- Hand lever that tightens and releases the lock of a drone's folding arm. Shut, it lies along the arm.
- Datum: the lever's pin, 8 mm in diameter with a 50 mm grip; x runs out along the arm.
- A 14 mm link eye sits on the middle of the pin and pulls toward the root: 3 kN when set, up to 5 kN in flight.
- Two bronze rollers, bore 14, outside 20, 10 long, turn on the lever 15 to 25 mm either side of the middle. They bear on seats 12 mm rootward of the pin.
- The lock must not open by itself under load.
- The arm tube's surface is 17.5 mm from the pin's axis. Up to x = 25 a sleeve covers the tube and leaves 14.9 mm at the pin.
- A catch on the tube, 14 mm wide at x = 42, has a seat 9 mm toward the tube, on which the shut lever stops. Its hook snaps over the lever's edge, 2.9 mm from the pin's axis on the side away from the tube.
- A sensor at x = 42, 9.4 mm toward the tube, must see a 6 x 3 mm magnet only when the lever is shut.
- A bare hand closes it with under 150 N.
- Outdoors; 80,000 a year.

The rollers run on journals set 2 mm off the pin, so turning the lever draws the link tight. With friction of 0.1 at journals and pin, the tip of a 70 mm lever needs at most 3,000 x 3.1 / 70 = 133 N.

Shut, the journals stand 12 degrees past dead centre. The pull then holds the lever closed, and only 0.04 mm of stretch is given back.

I forge it in 6061-T6, as it is a solid, tapered handle made in large numbers. It parts along its length with 3 degrees of draft, and a 14.6 mm slot for the link eye is forged in. The journals are then milled to 13.95 mm and the pin's hole reamed to 8.02.

The offset hole leaves the journals thin on one side, under 1 mm. The thick side, 5 mm, faces the seats and takes the load: 2.5 kN on 14 x 10 mm is 18 MPa.

A short foot at x = 42 stops the lever on the catch's seat, 12 degrees past dead centre, and brings the magnet down to its sensor.

The model, in build123d:

```python
"""Lock lever."""

from collections import namedtuple
from math import cos, radians, sin, tan
from build123d import *

FORGE_DRAFT = 3
SIDES = (1, -1)
LINK_BAR = 14
LOCK_PIN_D = 8
CAM_THROW = 2
CAM_PAST = 12
CAM_AT = (-CAM_THROW * cos(radians(CAM_PAST)), -CAM_THROW * sin(radians(CAM_PAST)))
JOURNAL_D = 14
JOURNAL_Z = 14.8
LEVER_GRIP = 50
JOURNAL_FIT, JOURNAL_CUTTER = JOURNAL_D - 0.05, 12
LEVER_LENGTH, LEVER_FOOT, LEVER_FOOT_H = 70, 42, 9
ADD, CUT, KEEP, ASIDE = Mode.ADD, Mode.SUBTRACT, Mode.INTERSECT, Mode.PRIVATE
X, Y, Z = Vector(1, 0, 0), Vector(0, 1, 0), Vector(0, 0, 1)
Bore = namedtuple("Bore", "at along d depth tap ream draft sink fine", defaults=(0, False, 0, 0, 0))  # tap: the thread's depth; sink: the countersink's diameter; fine: a fine pitch
PITCH = {3: 0.5, 4: 0.7, 5: 0.8, 6: 1, 8: 1.25, 10: 1.5}


def frame(origin, z, x=None):
    z = Vector(z).normalized()
    x = Vector(x) if x is not None else (Y if abs(z.X) > 0.9 else X)
    return Plane(Vector(origin), x - z * x.dot(z), z).location


def polygon(points, r=0):
    turning = sum(a[0] * b[1] - a[1] * b[0] for a, b in zip(points, points[1:] + points[:1]))
    with BuildSketch() as sketch:
        Polygon(*(points if turning > 0 else points[::-1]), align=None)
        if r:
            fillet(sketch.vertices(), r)
    return sketch.sketch


def slab(u0, u1, v0, v1, r=0):
    return polygon([(u0, v0), (u1, v0), (u1, v1), (u0, v1)], r)


def disc(d, *centres):
    with BuildSketch() as sketch:
        with Locations(*(centres or [(0, 0)])):
            Circle(d / 2)
    return sketch.sketch


def pad(sketch, start, end, draft=0, axis="Z", mode=ADD, at=Location()):
    """Extrudes along an axis, narrowing by the draft toward the end. Sketches lie in (y, z), (x, z) or (x, y)."""
    on, sign = {"X": (Plane.YZ, 1), "Y": (Plane.XZ, -1), "Z": (Plane.XY, 1)}[axis]
    solid = extrude(sketch, abs(end - start), dir=Z, taper=draft, mode=ASIDE)
    if sign * (end - start) < 0:
        solid = solid.mirror(Plane.XY)
    solid = at * on.location * Pos(0, 0, sign * start) * solid
    return solid if mode == ASIDE else add(solid, mode=mode)


def parted(sketch, low, parting, high, draft, axis="Z", mode=ADD):
    """Drafted both ways from a parting plane."""
    add(pad(sketch, parting, low, draft, axis, ASIDE) + pad(sketch, parting, high, draft, axis, ASIDE), mode=mode)


def spun(profile, mode=ADD, at=Location()):
    """Revolves (radius, height) points about z."""
    add(at * revolve(Plane.XZ * polygon(profile), Axis.Z, mode=ASIDE), mode=mode)


def ring(d, bore, z0, z1, **how):
    spun([(bore / 2, z0), (d / 2, z0), (d / 2, z1), (bore / 2, z1)], **how)


def bore_solid(hole, pointed=True):
    r = (hole.d - (hole.fine or PITCH[hole.d]) if hole.tap else hole.d) / 2
    mouth = [(hole.d / 2, 0), (hole.d / 2, hole.tap), (r, hole.tap)] if hole.tap else [(r, 0)]
    if hole.sink:
        mouth = [(hole.sink / 2, 0), (r, hole.sink / 2 - r)]
    profile = [(0, 0), *mouth, (r - hole.depth * tan(radians(hole.draft)), hole.depth), (0, hole.depth + pointed * r / tan(radians(59)))]
    return frame(hole.at, hole.along) * revolve(Plane.XZ * polygon(profile), Axis.Z, mode=ASIDE)


def drill(holes):
    add([bore_solid(hole) for hole in holes], mode=CUT)


LEVER_HOLES = [Bore((0, 0, LEVER_GRIP / 2), -Z, LOCK_PIN_D + 0.02, LEVER_GRIP + 2, ream=True), Bore((LEVER_FOOT, LEVER_FOOT_H, 0), -Y, 6.1, 3.2)]
machined = True

plan, end = [(-15, JOURNAL_Z - 0.3), (18, JOURNAL_Z - 0.3), (36, 10.8), (LEVER_LENGTH - 7, 10), (LEVER_LENGTH - 1, 6)], LEVER_GRIP / 2
with BuildPart() as part:
    pad(disc(22, CAM_AT), -17, 17)
    pad(polygon([(0, -10.5), (34, -2.8), (LEVER_LENGTH, -2), (LEVER_LENGTH, 2), (36, 4.5), (0, 10)]), -17, 17)
    parted(polygon(plan + [(x, -z) for x, z in plan[::-1]]), -13, 0, 13, FORGE_DRAFT, "Y", KEEP)
    add(pad(disc(JOURNAL_D + 2.4, (CAM_AT[0], 0)), -end - 2, end + 2, mode=ASIDE)
        & pad(polygon([(0, -end - 1.2), (10, -end - 0.5), (10, end + 0.5), (0, end + 1.2), (-10, end + 0.5), (-10, -end - 0.5)]), -15, 15, axis="X", mode=ASIDE))
    parted(slab(-20, 13, -LINK_BAR / 2 - 0.3, LINK_BAR / 2 + 0.3), -13, 0, 13, -FORGE_DRAFT, "Y", CUT)
    pad(slab(LEVER_FOOT - 6, LEVER_FOOT + 6, -6, 6, 3), 0, LEVER_FOOT_H, FORGE_DRAFT, "Y")  # shut, this foot holds its magnet on the lock sensor
    if machined:
        for s in SIDES:
            ring(JOURNAL_FIT + 2 * JOURNAL_CUTTER, JOURNAL_FIT, s * JOURNAL_Z, s * (end + 2), mode=CUT, at=Pos(*CAM_AT))
            pad(disc(2 * JOURNAL_D), s * end, s * (end + 2), mode=CUT)
        drill(LEVER_HOLES)

result = part.part
```
